The roof of a toy truck has an opening for a dark windscreen, which only has to look like glass; nobody sees through it. The opening runs from 67 to 79.5 mm above the ground and is 70 mm wide at the bottom and 70.6 mm at the top, with 1.5 mm corners. It lies in a 1.5 mm thick front that is bowed to a 170 mm radius in plan and leans back 0.27 mm for each millimetre of height. The piece goes in from behind before the roof is lined. It must not be pushed inward or pulled out as a small part by a child of three; 100,000 a year.

Since it needn't be clear, the pane is dark ABS, injection moulded, which cements well to a shell of the same kind of plastic. Clear material would only show the inside of the roof.

The front follows the roof's bow and rake and lies 0.1 mm below its surface, so the edge doesn't catch. A 0.15 mm gap all round lets it enter the opening without trimming.

Behind the opening a flange, 1.1 mm thick, reaches 1.5 mm past every edge. It bears against the back of the roof wall, so the pane can't be pulled out through the front, and it gives the cement a hidden face. Against a push inward only that cement holds, so the joint needs a push test. The pane itself is 2.5 mm thick. The mould parts round the flange and gates on its lower edge, where the mark is out of sight.

CAD program (build123d, mm):

```python
"""Windscreen."""

import cmath
import math
from functools import cache
from build123d import *

WALL = 1.5
DRAFT = 0.7
FLOOR = 17
TOP = 84
SIDE = [(FLOOR, 48.5), (56, 47.9), (59, 47.2), (80, 42.2), (TOP, 41.2)]  # height, half width
SCREEN_Y, SCREEN_Z, ROOF_EDGE = 35, (67, 79.5), 56.5


def spot(axis, p, level):
    return Vector({"x": (level, p.real, p.imag), "y": (p.real, level, p.imag), "z": (p.real, p.imag, level)}[axis])


def loop(axis, outline, level, inset=0.0):
    """An outline as a wire across the axis, drawn in by inset."""
    points = [complex(*p[:2]) for p in outline]
    sense = math.copysign(1, sum((a.conjugate() * b).imag for a, b in zip(points, points[1:] + points[:1])))
    corners = []
    for k, p in enumerate(points):
        u, v = (d / abs(d) for d in (p - points[k - 1], points[(k + 1) % len(points)] - p))
        bend = cmath.phase(v / u)
        p += inset * sense * 1j * (u + v) / (1 + math.cos(bend))
        if len(outline[k]) > 2:
            r = max(outline[k][2] - inset * sense * math.copysign(1, bend), 0.2)
            reach = r * math.tan(abs(bend) / 2)
            corners.append([p - u * reach, p + (v - u) / abs(v - u) * (r / math.cos(bend / 2) - r), p + v * reach])
        else:
            corners.append([p])
    edges = []
    for here, following in zip(corners, corners[1:] + corners[:1]):
        if len(here) == 3:
            edges.append(Edge.make_three_point_arc(*(spot(axis, p, level) for p in here)))
        edges.append(Edge.make_line(spot(axis, here[-1], level), spot(axis, following[0], level)))
    return Wire(edges)


def lofted(axis, *sections, ruled=True):
    """A solid through sections (level, outline) or (level, outline, inset)."""
    return Solid.make_loft([loop(axis, outline, level, *inset) for level, outline, *inset in sections], ruled)


def lean(length, angle=DRAFT):
    return abs(length) * math.tan(math.radians(angle))


def prism(axis, outline, a, b, draft=0.0, inset=0.0, bevel=0.0):
    """An outline drawn from a to b along the axis; draft (degrees) or bevel (mm) narrows it toward b."""
    if not draft and not bevel:
        return Solid.extrude(Face(loop(axis, outline, a, inset)), spot(axis, 0j, b - a))
    return lofted(axis, (a, outline, inset), (b, outline, inset + bevel + lean(b - a, draft)))


def plan(half):
    """A whole outline in (x, y) from its right half."""
    return half + [(p[0], -p[1], *p[2:]) for p in half[::-1] if p[1]]


def front(half):
    """A whole outline in (y, z) from its right half."""
    return half + [(-p[0], *p[1:]) for p in half[::-1] if p[0]]


def solids(shapes):
    return [s for shape in shapes for s in (solids(shape) if isinstance(shape, list) else shape.solids())]


def common(a, b):
    return Compound(solids([a.intersect(b)]))


def join(*shapes):
    add(solids(shapes))


def cut(*shapes):
    add(solids(shapes), mode=Mode.SUBTRACT)


def roof_plan(z, y):
    """The roof's outline at height z, where its half width is y."""
    x = -120.5 + (z - ROOF_EDGE) * 0.24
    return plan([(x - 8, 0, 170), (x, y, 3.5), (-15, y)])


@cache
def canopy(inset=0.0):
    """The skin of the roof, with the bowed windscreen frame."""
    levels = [(z, roof_plan(z, y), inset) for z, y in [(55, 47.8), *SIDE[2:]]]
    skin = lofted("z", *levels[:-1], (TOP - inset, *levels[-1][1:]))
    return skin.fillet(2.4 - max(inset, -0.2), [e for e in skin.faces().sort_by(Axis.Z)[-1].edges() if e.center().X < -30]) if inset < 2 else skin


def screen(inset=0.0):
    return prism("x", front([(SCREEN_Y, SCREEN_Z[0], 1.5), (SCREEN_Y + 0.3, SCREEN_Z[1], 1.5)]), -145, -107, inset=inset)


with BuildPart() as pane:
    join(common(screen(0.15), canopy(0.1)).cut(canopy(WALL + 0.5)))
    join(common(screen(-1.5), canopy(WALL)))
    cut(canopy(WALL + 1.1))

result = pane.part
```
